Under each bottom corner of a 300 kg machine cabinet we need a piece that holds a levelling foot and a castor. It sits below a frame of 40 mm square steel tube, whose underside is 100 mm above the floor. Take the cabinet's outer corner as datum: the tubes cover a 40 mm strip along both edges.

The foot has an M16 stem, a lock nut and an 80 mm disc, which must stay inside the cabinet's outline. The castor is 84 mm high with a 62 mm square plate and four M6 screws on a 46 mm square. Its wheel trails by 20 mm, sweeps a circle of 51 mm radius, and must hang clear of the floor once the feet are down. One corner may carry 1,470 N on either. Yearly need: 160.

Foot and castor share one flat plate, 190 × 190 × 10 mm in S235, cut by laser, tumbled, tapped and welded under the tubes. Ten millimetres leaves the wheel 6 mm off the floor.

The foot goes at 49, 49 mm from the corner. Its disc then stays 9 mm inside the outline, and its hole just clears the tubes. The castor goes at 130, 130 mm. The axes are 115 mm apart, so the swinging wheel passes the foot's disc with about 24 mm to spare.

The worst case is rolling, with the wheel trailing inward. If one edge took it all, the section through the foot's hole would see 1,470 × 101 × 6 / (134 × 10²) = 66 MPa, well under yield.

The M16 thread has five turns in the plate, and the lock nut takes out its play. The castor's M6 holes are tapped through as well, so no nuts are needed.

CAD program (CadQuery, mm):

```python
"""Corner pad."""

import cadquery as cq

TUBE_R = 4
PAD = 190
PAD_T = 10
FOOT_IN = 49
CASTOR_IN, CASTOR_HOLES = 130, 46

result = (
    cq.Workplane("XY")
    .box(PAD, PAD, PAD_T, centered=False)
    .edges("|Z")
    .fillet(TUBE_R)
    .cut(cq.Workplane("XY").center(FOOT_IN, FOOT_IN).circle(16 / 2).extrude(PAD_T))
    .cut(
        cq.Workplane("XY")
        .center(CASTOR_IN, CASTOR_IN)
        .rarray(CASTOR_HOLES, CASTOR_HOLES, 2, 2)
        .circle(6 / 2)
        .extrude(PAD_T)
    )
)
```
